At the outer end of our mowing arm, a knife bar hangs from a U-shaped guard of 10 mm steel rod. I need the piece that joins the two.

The guard's legs have inner faces 70 mm apart. Take the bar's bolt as datum: 2 mm outboard of it the legs run into the end bend, whose inside radius is 35 mm. The bolt is M8, vertical, and sits 6.2 mm behind the middle between the legs, under a 28 mm washer. A spacer on the knife bar comes up from below and stops 2 mm under the rod's centreline. People pick the arm up here with 120 N. It lives in wet grass. We build 10 a year.

The simplest bridge between two rods is a flat plate welded in between them. I use 4 mm S235, laser-cut, which welds well to the steel guard and is powder-coated with it. Centred on the rod's height, 4 mm puts the underside exactly at the spacer.

The plate is 70 mm wide, to touch both legs, and 52 mm long. Its two outer corners are rounded to 30 mm so that they clear the inside of the bend. That leaves a straight edge of about 22 mm along each leg for the weld.

The 9 mm bolt hole is 6.2 mm off the middle. Bending is small: 120 N in the middle of 70 mm makes 2.1 N·m, and the section beside the hole sees about 18 MPa.

The part in CadQuery (millimetres):

```python
"""Tip plate. x runs inboard from the bolt, y rearward from the middle between the legs (the bolt is at y = 6.2), z up from the underside."""

import cadquery as cq

HOOP_ROD = 10
HOOP_R = 40
HOOP_NOSE = -2
HOOP_AHEAD = 6.2
ARM_T = 4
THREADS = {3: (0.5, 3.4, 5.5, 2, 2.4, 4), 4: (0.7, 4.5, 7, 2.8, 3.2, 5), 5: (0.8, 5.5, 8, 3.5, 4.7, 6.2), 6: (1, 6.6, 10, 4, 5.2, 7), 8: (1.25, 9, 13, 5.3, 6.8, 9.2), 10: (1.5, 11, 16, 6.4, 8.4, 11)}
CLEAR = {d: row[1] for d, row in THREADS.items()}

half = HOOP_R - HOOP_ROD / 2
tip = HOOP_NOSE - 28

plate = (
    cq.Workplane("XY", origin=(tip, 0, 0))
    .box(22 - tip, 2 * half, ARM_T, centered=(False, True, False))
    .edges("|Z and <X")
    .fillet(30)
    .faces(">Z")
    .workplane(origin=(0, HOOP_AHEAD, 0))
    .hole(CLEAR[8])
)

result = plate
```
